Three flexible wipers on the roller of a robot vacuum cleaner push fine dust off hard floors toward the suction port. The roller's ABS core is 20 mm across and 152 mm long, with its axis 19 mm above the floor. Its features twist by 108 degrees from end to end, and beside each wiper a strip reaching 11.2 degrees to either side is free. Two fixed wires cross under the roller 27 mm to each side of its middle; their nearest surface is 12.2 mm from the axis. The roller turns at 1,000 rpm, and a jam can put 0.2 N m, or about 10 N at the edge, on one wiper. Grit and damp are normal. 300,000 are needed a year.

The edge must bend over grit and spring back, so I use TPU. Moulding it straight onto the core bonds it without glue or a slot. The core is turned by a third for each of the three.

The foot covers 11 degrees to each side, about 3.8 mm wide and 1.2 mm thick, which gives the bond its area and just fits the free strip. From it the blade tapers from 1.4 to 1.0 mm, which spreads the bend toward the edge, though it still bends most at the foot. The edge stands at 19.5 mm, so that it overlaps the floor by 0.5 mm and presses on it. An edge at 18.99 mm ends 0.01 mm above the floor, and a slightly short moulding or a little wear then leaves the dust lying. The guard's edge and the rubber scraper behind the roller come within 19.3 mm of its axis, where the wiper would strike them by 0.2 mm. I ask their designers to move both, and the strip's grip on the scraper, back by 0.8 mm, which leaves the wiper 0.5 mm of room.

It follows the core's twist, so only a short piece touches the floor at a time and the drive feels little beat. Two notches 3.4 mm wide let the wires through. They go down to a radius of 11.7 mm, 0.5 mm inside the wires, and leave the foot whole.

CAD program (build123d, mm):

```python
"""Roller blade. Moulded onto the core; its edge wipes the floor."""

import math
from build123d import *

DRAFT = 0.6
ROLLER_R = 19
CORE_R = 10
CORE_L = 152
TWIST = -108
WIRE_PITCH = 54


def polar(r, angle, about=(0, 0)):
    return about[0] + r * math.cos(math.radians(angle)), about[1] + r * math.sin(math.radians(angle))


def discs(d, *points):
    with BuildSketch() as sketch:
        with Locations(*(points or [(0, 0)])):
            Circle(d / 2)
    return sketch.sketch


def outline(*points):
    """A closed outline through points; a pair of points is an arc through the first to the second."""
    edges, last = [], points[0]
    for point in (*points[1:], points[0]):
        if isinstance(point[0], tuple):
            edges.append(Edge.make_three_point_arc(last, *point))
            last = point[1]
        elif math.dist(last, point) > 1e-6:
            edges.append(Edge.make_line(last, point))
            last = point
    with BuildSketch() as sketch:
        add(Face(Wire(edges)))
    return sketch.sketch


def prism(sketch, z0, z1, lean=DRAFT, on=Plane.XY):
    """The sketch, true to size at z0, drawn to z1 and narrowing by the draft angle on the way."""
    way = (0, 0, math.copysign(1, z1 - z0))
    with BuildPart() as tool:
        extrude(Pos(0, 0, z0) * sketch, amount=abs(z1 - z0), dir=way)
    solids = tool.solids()
    if lean:
        solids = [s.draft([f for f in s.faces() if abs(f.normal_at().Z) < 0.5], Plane((0, 0, z0), z_dir=way), lean) for s in solids]
    return Part([on.location * s for s in solids])


def cut(*tools):
    add(list(tools), mode=Mode.SUBTRACT)


def twisted(section, length, angle):
    """The section screwed along z, true to its angle at z = 0."""
    start = Pos(0, 0, -length / 2) * Rot(0, 0, -angle / 2) * section.face()
    return Solid.extrude_linear_with_rotation(start, (0, 0, -length / 2), (0, 0, length), angle)


BLADE_FOOT = (11, 1.2)
WIRE_GAPS = [s * WIRE_PITCH / 2 for s in (1, -1)]

(half, foot), r0, tip_r = BLADE_FOOT, CORE_R + 0.005, ROLLER_R + 0.5  # the edge overlaps the floor by 0.5
r1 = CORE_R + foot
section = outline(polar(r0, -half), polar(r1 - 0.3, -half), (r1, -0.7), (tip_r, -0.5), (tip_r, 0.5), (r1, 0.7), polar(r1 - 0.3, half), polar(r0, half), ((r0, 0), polar(r0, -half)))
with BuildPart() as part:
    add(twisted(section, CORE_L - 1, TWIST * (CORE_L - 1) / CORE_L))
    cut(*[prism(discs(44) - discs(2 * r1 + 1), z - 1.7, z + 1.7, 0) for z in WIRE_GAPS])

result = part.part
```
